- Holds a float's strap close to the outside of an HDPE hull wall, so that the strap draws the float inboard.
- Strap: 35 mm wide, 1.5 mm thick. It slants in from above at up to 42° to the wall, and leaves straight down along it.
- Strap tension: 125 N when the loaded machine is lifted, which pulls outward with 2 × 125 × sin 21° = 90 N.
- Float: inflatable, 220 mm across. Its axis is 111 mm out from the wall and 66 mm below this part's middle, and it must not be touched.
- The strap is threaded by hand and changed now and then.
- Sea water and sun.
- 400 a year.

A small bridge does this: two feet on the wall and a gap for the strap. It is routed from HDPE sheet, because it can then be welded to the wall with no hole in the hull, and 400 a year need no mould.

The gap is 40 mm wide and 4 mm deep, so a 35 x 1.5 mm strap threads easily. The bridge over it is 11 mm thick and 20 mm wide. With the 90 N at mid-span, 90 × 40 / 4 over 291 mm³ gives 3.1 MPa, little for HDPE; the 291 mm³ allows for the rounded and bevelled edges. The loaded strap bends by up to 42° round the bridge's upper inner edge, and a square edge would wear it. Both long inner edges are therefore scraped round to 2 mm, so that the part can be welded on either way up.

Each foot is 13 x 20 mm, for a total length of 66 mm. At 15 mm high, a square lower outer edge would be about 111 mm from the float's axis, only 1 mm outside the float's 110 mm radius. That is too little: the size of an inflated float and the placing of the weld can each use it up, and the square edge would then chafe the float. The two long outer edges are therefore bevelled 5 x 5 mm, which leaves about 3 mm. A thicker bridge would use that up again. The corners have 4 mm radii.

The model, in CadQuery:

```python
"""Strap keeper. Its outer face is at z = 0; its feet and the open side of the gap lie on the wall, at z = KEEPER_T."""

import cadquery as cq

SLOT_L = 40
KEEPER_L = 66
KEEPER_W = 20
KEEPER_T = 15
KEEPER_GAP = 4
KEEPER_BEVEL = 5  # keeps the long outer edges off the float
KEEPER_R = 2  # the strap bends round the bridge's inner edge
UP = (True, True, False)


def bridge_section():
    """Across the bridge, with the wall above."""
    height = KEEPER_T - KEEPER_GAP
    bridge = (
        cq.Sketch()
        .push([(0, height / 2)])
        .rect(KEEPER_W, height)
        .reset()
        .vertices(">Y")
        .fillet(KEEPER_R)
        .reset()
    )
    return cq.Workplane("YZ").placeSketch(bridge)


def bevel_section():
    """All that lies between the two bevels, which run the keeper's whole length."""
    flat = KEEPER_W / 2 - KEEPER_BEVEL
    return (
        cq.Workplane("YZ")
        .polyline([(-flat, 0), (flat, 0), (flat + KEEPER_T, KEEPER_T), (-flat - KEEPER_T, KEEPER_T)])
        .close()
    )


keeper = (
    cq.Workplane("XY")
    .box(KEEPER_L, KEEPER_W, KEEPER_T, centered=UP)
    .edges("|Z")
    .fillet(4)
    .cut(cq.Workplane("XY").box(SLOT_L, KEEPER_W, KEEPER_T, centered=UP))  # leaves the feet
    .union(bridge_section().extrude(SLOT_L / 2, both=True))
    .intersect(bevel_section().extrude(KEEPER_L, both=True))
)

result = keeper
```
